- Guides water round a thruster's propeller, holds its motor and bolts to the vehicle.
- Datum: outlet face, z toward the inlet; 0° faces the vehicle.
- Propeller: 60 mm, blade tips at z 19 to 22. Its hub starts at z 6.8. A nut 8.7 mm across turns on the axis on its outlet side, from z -4.2 to 6.8.
- Vehicle: flat bracket 39.5 mm from the axis; four M3 screws, 15 mm across by 25 mm along, and one M5 in the middle, at z 20.
- Motor: three arms at 60, 180 and 300°, 4.7 mm wide with a round front edge, ending at radius 33.6 mm. Each has a radial M3 thread at z 33.
- Outlet guard: at the same angles, three forks 5.5 mm wide inside with barbs 4.5 mm apart, at radius 28.7 to 30.3 mm, which hook behind z 3.5 with faces sloped at 55° to the axis.
- Inlet guard: its rim lies in the duct's mouth from z 31 to 37.8, 0.1 mm off the wall.
- Thrust through the arms: 39 N ahead, 36 N astern.
- Sea water, 300 m. 4,000 a year. One side action per mould.

The blades want a close bore, the bracket a flat face, and the mould allows one side action. I mould the duct in PC, which is tough and doesn't corrode. The two cores meet at the 61.6 mm throat, which leaves 0.8 mm at the blade tips, and 0.7 mm where they pass the flat lands behind the struts.

The side action forms the mounting pad, with five insert bosses tied by crossed ribs. The three radial screw holes would need more slides, so they are drilled and countersunk in a jig. Pockets 4.9 mm wide take the arms' ends.

Three struts, up to 2.5 mm thick, meet in a ring round the nut. The ring's bore is 9.7 mm at its narrowest, so it clears the nut by 0.5 mm. Behind each strut a flat land lets the inlet core reach the ledge for the guard's barbs, which overlap it by 0.4 mm a side. The wall is about 6 mm thick at the throat and cools slowly; that is the price of a solid nozzle section.

The model, in FreeCAD:

```python
"""Duct."""

import math
import FreeCAD as App
import Part
from FreeCAD import Vector

ARM_COUNT, ARM_START = 3, 60  # struts, arms, clips and radial screws
DRAFT = math.tan(math.radians(1))
PLAY = 0.1  # a side, between mouldings that nest
SCREW_D = 3
SCREW_HEAD_D, SCREW_HEAD_H = 5.6, 1.65
SCREW_CLEAR_D = 3.4
SCREW_AT = 33  # plane of the three radial screws
SCREW_HEAD_R = 37.5
DUCT_LENGTH, DUCT_R, LIP_RADIUS = 37.5, 37.8, 0.3
THROAT_R, THROAT_AT = 30.8, 23.5
DUCT_OUTSIDE = [(35, 0), (35.2, 9), (36.1, 18.5), (37.55, 29)]
DIFFUSER = [(34.1, 0), (32.3, 4.8), (31.3, 11), (THROAT_R, THROAT_AT)]
BELL_MOUTH = [(THROAT_R, THROAT_AT), (31.9, 31), (34.2, 35.3), (36.7, DUCT_LENGTH)]
STRUT_CHORD, STRUT_WIDEST = 5.8, 3.5
STRUT_LEVELS = [(0, 0.6, 5.8), (1.8, 1.05, 6.45), (STRUT_WIDEST, 1.25, 6.7), (5, 0.95, 6.4), (STRUT_CHORD, 0.4, 5.9)]  # z, half thickness, ring radius
STRUT_ROOT_FILLET = 1.5
RING_INSIDE = [(5, 0), (4.85, STRUT_WIDEST), (5.1, STRUT_CHORD)]
LAND_HALF, LAND_TOE, LAND_TOP = 2.65, 33.6, 30.4  # the flat land behind each strut
CATCH_TOP, CATCH_EDGE, CATCH_ROOF = 28.8, 0.6, 0.5  # ledge for the outlet guard's barbs
ARM_SEAT = 33.6  # floor of the pocket for an arm's end
PAD_TOP, PAD_AT = 39.5, 20
PAD_PITCH_ALONG, PAD_PITCH_ACROSS = 25, 15
PAD_WALL, PAD_FOOT = 2.2, 32.5
M3_INSERT_D, M3_INSERT_L, M3_BOSS_D = 4, 4, 7.5
M5_INSERT_D, M5_INSERT_L, M5_BOSS_D = 6, 6, 11
INSERT_RUNOUT = 1
BARB_RETURN = 55
ARM_HALF = 2.35
ARM_ANGLES = [ARM_START + 360 / ARM_COUNT * k for k in range(ARM_COUNT)]
PAD_CORNERS = [(y * PAD_PITCH_ACROSS / 2, z * PAD_PITCH_ALONG / 2) for y in (-1, 1) for z in (-1, 1)]
ORIGIN, AXIS = Vector(0, 0, 0), Vector(0, 0, 1)


def shifted(points, dr=0.0, dz=0.0):
    return [(r + dr, z + dz) for r, z in points]


def polygon(points):
    return Part.makePolygon(points + points[:1])


def on_xz(points, y=0.0):
    return [Vector(x, y, z) for x, z in points]


def on_yz(points, x=0.0):
    return [Vector(x, y, z) for y, z in points]


def spline(points, **tangents):
    curve = Part.BSplineCurve()
    curve.interpolate(Points=on_xz(points), **tangents)
    return curve.toShape()


def line(start, end):
    return Part.LineSegment(start, end).toShape()


def turned(*points):
    """A solid of revolution about Z through (radius, z) corners."""
    return Part.Face(polygon(on_xz(points))).revolve(ORIGIN, AXIS, 360)


def around(shape):
    """Copies of a shape on +X, one at each arm."""
    return [shape.rotated(ORIGIN, AXIS, angle) for angle in ARM_ANGLES]


def blade_plan(z, half, hub_r, tip_r, blend):
    """Plan of a radial blade at height z that runs into a round hub with a fillet on each side."""
    x = math.sqrt((hub_r + 0.8 * blend) ** 2 - (half + blend) ** 2)
    centre = Vector(x, half + blend, 0)
    inward = Vector(-centre.x, -centre.y, 0).normalize()
    foot = centre + inward * blend
    middle = centre + (inward + Vector(0, -1, 0)).normalize() * blend

    def at(px, py):
        return Vector(px, py, z)

    return Part.Wire([
        line(at(x, half), at(tip_r, half)),
        line(at(tip_r, half), at(tip_r, -half)),
        line(at(tip_r, -half), at(x, -half)),
        Part.Arc(at(x, -half), at(middle.x, -middle.y), at(foot.x, -foot.y)).toShape(),
        line(at(foot.x, -foot.y), at(hub_r - 0.6, 0)),
        line(at(hub_r - 0.6, 0), at(foot.x, foot.y)),
        Part.Arc(at(foot.x, foot.y), at(middle.x, middle.y), at(x, half)).toShape(),
    ])


def duct_wall():
    outside_end, lip, mouth_end = on_xz([DUCT_OUTSIDE[-1], (DUCT_R, DUCT_LENGTH), BELL_MOUTH[-1]])
    # the lip's outer corner is rounded
    down, inward = (outside_end - lip).normalize(), (mouth_end - lip).normalize()
    half_angle = down.getAngle(inward) / 2
    trim = LIP_RADIUS / math.tan(half_angle)
    lip_start, lip_end = lip + down * trim, lip + inward * trim
    lip_middle = lip + (down + inward).normalize() * (LIP_RADIUS / math.sin(half_angle) - LIP_RADIUS)
    section = Part.Wire([
        spline(DUCT_OUTSIDE, InitialTangent=Vector(0.015, 0, 1), FinalTangent=Vector(0.14, 0, 1)),
        line(outside_end, lip_start),
        Part.Arc(lip_start, lip_middle, lip_end).toShape(),
        line(lip_end, mouth_end),
        spline(BELL_MOUTH, InitialTangent=Vector(0.05, 0, 1), FinalTangent=Vector(1, 0, 0.65)),
        spline(DIFFUSER, InitialTangent=Vector(-0.5, 0, 1), FinalTangent=Vector(-0.02, 0, 1)),
        line(*on_xz([DIFFUSER[0], DUCT_OUTSIDE[0]])),
    ])
    return Part.Face(section).revolve(ORIGIN, AXIS, 360).rotated(ORIGIN, AXIS, 30)


def pad_outline(x, radius):
    """Rounded rectangle about the four corner bosses."""
    a, b = PAD_PITCH_ACROSS / 2, PAD_PITCH_ALONG / 2
    arcs = []
    for k, (y, z) in enumerate([(a, b), (-a, b), (-a, -b), (a, -b)]):
        turns = [math.radians(90 * k + step) for step in (0, 45, 90)]
        arcs.append([Vector(x, y + radius * math.cos(t), PAD_AT + z + radius * math.sin(t)) for t in turns])
    edges = []
    for k, arc in enumerate(arcs):
        edges += [Part.Arc(*arc).toShape(), line(arc[2], arcs[(k + 1) % 4][0])]
    return Part.Wire(edges)


def inset(points, distance):
    """Corners of a counterclockwise polygon moved inward, with sharp corners."""
    moved = []
    for k, (y, z) in enumerate(points):
        before, after = points[k - 1], points[(k + 1) % len(points)]
        n1 = Vector(before[1] - z, y - before[0], 0).normalize()
        n2 = Vector(z - after[1], after[0] - y, 0).normalize()
        step = (n1 + n2) * (distance / (1 + n1.dot(n2)))
        moved.append((y + step.x, z + step.y))
    return moved


def mounting_pad():
    """Five insert bosses inside a rim, tied by crossed ribs."""
    height = PAD_TOP - PAD_FOOT
    pad = Part.makeLoft([pad_outline(PAD_TOP, M3_BOSS_D / 2), pad_outline(PAD_FOOT, M3_BOSS_D / 2 + height * DRAFT)], True, True)

    # pockets between the rim, the bosses and the ribs
    side = (PAD_PITCH_ACROSS + M3_BOSS_D) / 2 - PAD_WALL
    end = (PAD_PITCH_ALONG + M3_BOSS_D) / 2 - PAD_WALL
    boss_y, boss_z = (PAD_PITCH_ACROSS - M3_BOSS_D) / 2, (PAD_PITCH_ALONG - M3_BOSS_D) / 2
    core = M5_BOSS_D / 2
    slope = PAD_PITCH_ALONG / PAD_PITCH_ACROSS
    rib = PAD_WALL / 2 * math.sqrt(1 + slope ** 2)  # half a rib, measured along the axis
    end_pocket = [(-(core - rib) / slope, core), ((core - rib) / slope, core), ((boss_z - rib) / slope, boss_z), (boss_y, boss_z),
                  (boss_y, end), (-boss_y, end), (-boss_y, boss_z), (-(boss_z - rib) / slope, boss_z)]
    side_pocket = [(side, -boss_z), (side, boss_z), ((boss_z + rib) / slope, boss_z), ((core + rib) / slope, core),
                   (core, core), (core, -core), ((core + rib) / slope, -core), ((boss_z + rib) / slope, -boss_z)]
    for pocket in (end_pocket, side_pocket):
        for way in (-1, 1):
            top = [(way * y, way * z) for y, z in pocket]
            floor = inset(top, height * DRAFT)
            pad = pad.cut(Part.makeLoft([
                polygon(on_yz(shifted(top, dz=PAD_AT), PAD_TOP)),
                polygon(on_yz(shifted(floor, dz=PAD_AT), PAD_FOOT)),
            ], True, True))

    inside = turned((0, 0), *shifted(DUCT_OUTSIDE, -0.6), (DUCT_R - 0.6, DUCT_LENGTH), (0, DUCT_LENGTH))
    return pad.cut(inside.rotated(ORIGIN, AXIS, 180)).removeSplitter()


def strut():
    """One strut along +X, with the land that runs from its root to the throat."""
    blade = Part.makeLoft([blade_plan(z, half, ring_r, 34.3, STRUT_ROOT_FILLET) for z, half, ring_r in STRUT_LEVELS], True, False, False, 8)

    profile = [(LAND_TOE, 0), (34.5, 0), (34.5, THROAT_AT - 0.2), (THROAT_R, THROAT_AT - 0.2), (LAND_TOP, STRUT_WIDEST),
               (CATCH_TOP, STRUT_WIDEST), (CATCH_TOP, STRUT_WIDEST - CATCH_EDGE)]
    land = Part.Face(polygon(on_xz(profile, -2 * LAND_HALF))).extrude(Vector(0, 4 * LAND_HALF, 0))
    foot, head = LAND_HALF - STRUT_WIDEST * DRAFT, LAND_HALF + (THROAT_AT - STRUT_WIDEST) * DRAFT
    drafted = Part.Face(polygon(on_yz([(-foot, 0), (foot, 0), (head, THROAT_AT), (-head, THROAT_AT)])))
    land = land.common(drafted.extrude(Vector(DUCT_R, 0, 0)))

    # the ledge's roof, which the barbs lie flat on
    ridge = LAND_HALF - CATCH_ROOF * math.tan(math.radians(BARB_RETURN))
    roof = Part.Face(polygon(on_yz([(-LAND_HALF, STRUT_WIDEST), (LAND_HALF, STRUT_WIDEST),
                                    (ridge, STRUT_WIDEST + CATCH_ROOF), (-ridge, STRUT_WIDEST + CATCH_ROOF)], CATCH_TOP)))
    roof = roof.extrude(Vector(THROAT_R - CATCH_TOP, 0, 0))
    return blade.fuse(land).fuse(roof).removeSplitter()


def arm_pocket():
    """Seat for an arm's end in the bell mouth, along +X and on the plane of the screws."""
    half = ARM_HALF + PLAY
    x = THROAT_R - 2
    left, bottom, right, top_right, top_left = on_yz(
        [(-half, 0), (0, -half), (half, 0), (half + 5 * DRAFT, 5), (-half - 5 * DRAFT, 5)], x)
    section = Part.Wire([
        Part.Arc(left, bottom, right).toShape(),
        line(right, top_right),
        line(top_right, top_left),
        line(top_left, left),
    ])
    pocket = Part.Face(section).extrude(Vector(8, 0, 0))
    # the floor leans outward by the draft
    kept = [(x - 1, -6), (ARM_SEAT - 6 * DRAFT, -6), (ARM_SEAT + 6 * DRAFT, 6), (x - 1, 6)]
    return pocket.common(Part.Face(polygon(on_xz(kept, -5))).extrude(Vector(0, 10, 0)))


def countersink(depth):
    """Clearance hole for an M3 countersunk screw whose head's top lies on z = 0."""
    cone_top, r = SCREW_HEAD_D / 2 + SCREW_HEAD_H - (SCREW_HEAD_D - SCREW_D) / 2, SCREW_CLEAR_D / 2
    rim = SCREW_HEAD_D / 2 + 0.15
    return turned((0, 1), (rim, 1), (rim, rim - cone_top), (r, r - cone_top), (r, -depth), (0, -depth))


def duct_blank():
    """The duct as it leaves the mould."""
    # ring that the struts meet in; it surrounds the propeller nut
    barrel = [(r, z) for z, _, r in STRUT_LEVELS]
    ring = Part.Face(Part.Wire([
        spline(barrel),
        line(*on_xz([barrel[-1], RING_INSIDE[-1]])),
        spline(RING_INSIDE, Tangents=[Vector(-0.08, 0, 1), Vector(0, 0, 1), Vector(0.22, 0, 1)], TangentFlags=[True, True, True]),
        line(*on_xz([RING_INSIDE[0], barrel[0]])),
    ])).revolve(ORIGIN, AXIS, 360)

    duct = ring
    for piece in around(strut()) + [duct_wall(), mounting_pad()]:
        duct = duct.fuse(piece)
    duct = duct.removeSplitter()

    inward = Vector(-1, 0, 0)
    holes = around(arm_pocket().translated(Vector(0, 0, SCREW_AT)))
    holes.append(Part.makeCylinder(M5_INSERT_D / 2, M5_INSERT_L + INSERT_RUNOUT, Vector(PAD_TOP, 0, PAD_AT), inward))
    for y, z in PAD_CORNERS:
        holes.append(Part.makeCylinder(M3_INSERT_D / 2, M3_INSERT_L + INSERT_RUNOUT, Vector(PAD_TOP, y, PAD_AT + z), inward))
    for hole in holes:
        duct = duct.cut(hole)
    return duct.removeSplitter()


def make_duct():
    duct = duct_blank()
    screw = countersink(SCREW_HEAD_R - ARM_SEAT + 0.2)
    outward = App.Placement(Vector(SCREW_HEAD_R, 0, SCREW_AT), App.Rotation(Vector(0, 1, 0), 90))
    for hole in around(screw.transformed(outward.toMatrix())):
        duct = duct.cut(hole)
    return duct.removeSplitter()


result = make_duct()
Part.show(result)
```
